Pure water enters a wafer grinder through one hose and has to reach six solenoid valves. Design the block between them.

- Supply: a G1/2 nipple, from the right; 0.3 MPa, up to 20 L/min.
- Three large valves with G1/4 threads 7 long, and three small ones with G1/8 threads 6 long. Each valve screws in by hand, with its coil off, and is up to 24 wide along the row.
- The block sits against a flat, machined wall of cast iron, which may be drilled and tapped.

The water must not pick up metal ions, and must not stand in dead corners where bacteria grow. Valves are changed from the front with the block in place. Build rate: 30 machines a year, one block each.

Stagnant water is the main worry, so the gallery has no plugged end: the sixth valve screws into the far end and closes it. The other five stand on top at a pitch of 35, which leaves 11 between bodies.

The block is 230 x 40 x 55, milled from 304 plate. Brass would shed ions, and a casting isn't worth a pattern for 30 a year. From the supply end the gallery is 16 wide to the middle: 20 L/min runs there at 1.7 m/s. From the other end it is 11.5, because a G1/4 thread must still fit round its mouth. The top ports are 16 deep and break into it directly.

Two M8 screws pass through to the wall 43 below the top. That leaves 12.5 mm of steel between their holes and the water.

The part in OpenSCAD (millimetres):

```openscad
// Water manifold.

$fn = 96;
eps = 0.01;

// pipe threads, ISO 228
G_EIGHTH = 9.73;
G_QUARTER = 13.16;
G_HALF = 20.96;

MANIFOLD = [230, 40, 55];
MANIFOLD_AXIS = -18;
VALVE_PITCH = 35;
WATER_WAYS = [16, 11.5];
PORT_DEPTH = 16;

long = MANIFOLD[0];
wide = MANIFOLD[1];
high = MANIFOLD[2];
corner_r = 2;

screw_clear = 9;  // M8
screw_z = -43;

// Places along the top; the third large valve screws into the end port
LARGE_PORTS = [-VALVE_PITCH / 2, -1.5 * VALVE_PITCH];
SMALL_PORTS = [2.5 * VALVE_PITCH, 1.5 * VALVE_PITCH, VALVE_PITCH / 2];

// A hole down from z = 0, open at the top.
module bore(d, depth) {
    translate([0, 0, -depth])
        cylinder(d = d, h = depth + eps);
}

module body() {
    translate([0, 0, -high])
        linear_extrude(high)
            offset(r = corner_r)
                square([long - 2 * corner_r, wide - 2 * corner_r], center = true);
}

// Threaded port and main water way, with a drill point at its end.
module water_inlet() {
    translate([long / 2, 0, MANIFOLD_AXIS])
        rotate([0, 90, 0])
            rotate_extrude()
                polygon([
                    [0, eps],
                    [G_HALF / 2, eps],
                    [G_HALF / 2, -PORT_DEPTH],
                    [WATER_WAYS[0] / 2, -PORT_DEPTH],
                    [WATER_WAYS[0] / 2, -long / 2],
                    [0, -long / 2 - 4.8]
                ]);
}

module end_port() {
    translate([-long / 2, 0, MANIFOLD_AXIS])
        rotate([0, -90, 0]) {
            bore(WATER_WAYS[1], long / 2);
            bore(G_QUARTER, PORT_DEPTH);
        }
}

difference() {
    body();
    water_inlet();
    end_port();

    for (x = LARGE_PORTS)
        translate([x, 0, 0])
            bore(G_QUARTER, PORT_DEPTH);
    for (x = SMALL_PORTS)
        translate([x, 0, 0])
            bore(G_EIGHTH, PORT_DEPTH);

    // Clearance holes for the mounting screws
    for (x = [-2 * VALVE_PITCH, 2 * VALVE_PITCH])
        translate([x, -wide / 2, screw_z])
            rotate([90, 0, 0])
                bore(screw_clear, wide + eps);
}
```
